- Flat piece on a padlock's rotor that moves a drive pin, and blocks it when the lock is shut.
- Datum: rotor axis. Sizes in mm, lock shut.
- Rotor: 8.65 journal with a flat 3.4 from the axis on the +y side, below a 10.4 shoulder. Torque up to 0.2 N m.
- Pin: 4.0 diameter, at (12.6, −4.3). It swings 60° clockwise on a 21.4 radius about (0, 13), ending at (−8.7, −6.6). On the way it comes within 8.4 of the axis.
- The rotor turns 190° clockwise. The pin must stay still for the first 66° and be brought home on the way back.
- Shut, the pin presses toward the axis with 1,040 N and must not turn the rotor.
- Fixed stop for both ends of the turn: a round nose of radius 1.5 at (0.6, 10.5).
- Height between the shoulder and the plate below: 1.85. Within 5.8 of the axis the cam rests on a fixed seat, 1.52 below the shoulder. A boss below the rotor leaves a sweep of 14.2 radius.
- 2,000 a year; greased.

The pin presses hard on a thin edge: round steel faces of 2 and 11.25 mm radius meet along a line 1.52 mm long, where 1,040 N peaks at about 3,850 MPa (Hertz). Steel of 45 HRC begins to yield in such a contact at about 2,300 MPa, so a full push leaves a flat on the edge. Even if the pressure levelled off at 2,300 MPa, the flat would be 0.3 mm wide and under 0.01 mm deep, too little to free the pin or hinder the turn. The same edge rubs at every opening. I choose spring steel strip bought at about 45 HRC, since a plate this thin would warp if quenched after cutting. It is laser cut, tumbled and tinned, then soft-soldered to the rotor. The bore has 0.08 mm of play for the solder, and its flat takes the torque.

The back is an arc of 11.25 mm radius about the axis, 0.05 mm from the pin. A push therefore points at the axis and has no lever to turn the rotor.

The slot stands 66° round from the pin. It is 4.3 mm wide, so the pin needs no grinding, and deep enough for the pin's closest point with 0.3 mm to spare. On its driving side a horn reaches 13.9 mm, past the pin's centre, to catch it. The two straight outer edges meet the stop at either end of the turn.

The part in FreeCAD (millimetres):

```python
"""Cam. Its round back holds the drive pin out until the slot comes round. It is soldered on the rotor, against the shoulder"""

import FreeCAD as App
import Part
from FreeCAD import Vector
from math import asin, atan2, cos, degrees, radians, sin, sqrt


def polar(r, angle):
    return Vector(r * cos(radians(angle)), r * sin(radians(angle)), 0)


def heading(way):
    return degrees(atan2(way.y, way.x))


ROTOR_AT = Vector(0, -13, 0)
THROW = 60
SHEET = 1.52
PLAY = 0.3
TRACK_PLAY = 0.2
GUIDE_R = 18.2
PIN_A = -54
PIN_D = 4
TENON_D = 2
EDGE_DISTANCE = 1.5  # from a rivet's centre to the nearest edge, in diameters
PIN_R = GUIDE_R + TRACK_PLAY + EDGE_DISTANCE * TENON_D
PIN_SHUT, PIN_OPEN = (polar(PIN_R, a) - ROTOR_AT for a in (PIN_A, PIN_A - THROW))  # from the rotor; when open, the pin is still in the cam's slot
KEY_TURN = 190
SLOT_A = heading(PIN_OPEN) + KEY_TURN
CAM_R = 13.9
CAM_HUB = 6.3
CAM_HORN = 5.2
CAM_SLOT = PIN_D + PLAY
CAM_PLAY = 0.08
STOP_AT, STOP_R = 10.5, 1.5  # the lug that stops the cam both ways
STOP_A = degrees(asin((CAM_HORN + STOP_R) / STOP_AT))
HEEL_A = SLOT_A + KEY_TURN + 2 * STOP_A - 360
JOURNAL_D = 8.65
FLAT_Y = 3.4

origin = Vector(0, 0, 0)
up = Vector(0, 0, 1)

horn, heel = ([polar(x, a) + polar(y, a + 90) for x in (0, 3 * CAM_R)] for a, y in ((SLOT_A, CAM_HORN), (HEEL_A, -CAM_HORN)))

quarter = Part.makeCylinder(CAM_R, SHEET, origin, up, 90)
reach = (
    Part.makeCylinder(PIN_SHUT.Length - PIN_D / 2 - 0.05, SHEET)
    .fuse(quarter)
    .rotated(origin, up, SLOT_A)
)

slot_x = PIN_R + ROTOR_AT.y - PLAY
slot = (
    Part.makeBox(CAM_R, CAM_SLOT, SHEET, Vector(slot_x, -CAM_SLOT / 2, 0))
    .fuse(Part.makeCylinder(CAM_SLOT / 2, SHEET, Vector(slot_x, 0, 0)))
    .rotated(origin, up, SLOT_A)
)

journal_r = JOURNAL_D / 2 + CAM_PLAY
flat_y = FLAT_Y + CAM_PLAY
flat_x = sqrt(journal_r**2 - flat_y**2)
flat_start, flat_end = Vector(-flat_x, flat_y, 0), Vector(flat_x, flat_y, 0)
journal = Part.Face(Part.Wire([
    Part.Arc(flat_start, Vector(0, -journal_r, 0), flat_end).toShape(),
    Part.LineSegment(flat_end, flat_start).toShape(),
])).extrude(up * SHEET)

outline = heel + horn[::-1]
cam = (
    Part.Face(Part.makePolygon(outline + outline[:1]))
    .extrude(up * SHEET)
    .common(reach)
    .fuse(Part.makeCylinder(CAM_HUB, SHEET))
    .cut(slot)
    .removeSplitter()
)
corners = [
    e for e in cam.Edges
    if e.BoundBox.ZLength > SHEET / 2 and e.CenterOfMass.Length > STOP_AT
]
cam = cam.makeFillet(0.3, corners).cut(journal)

result = cam
Part.show(result)
```
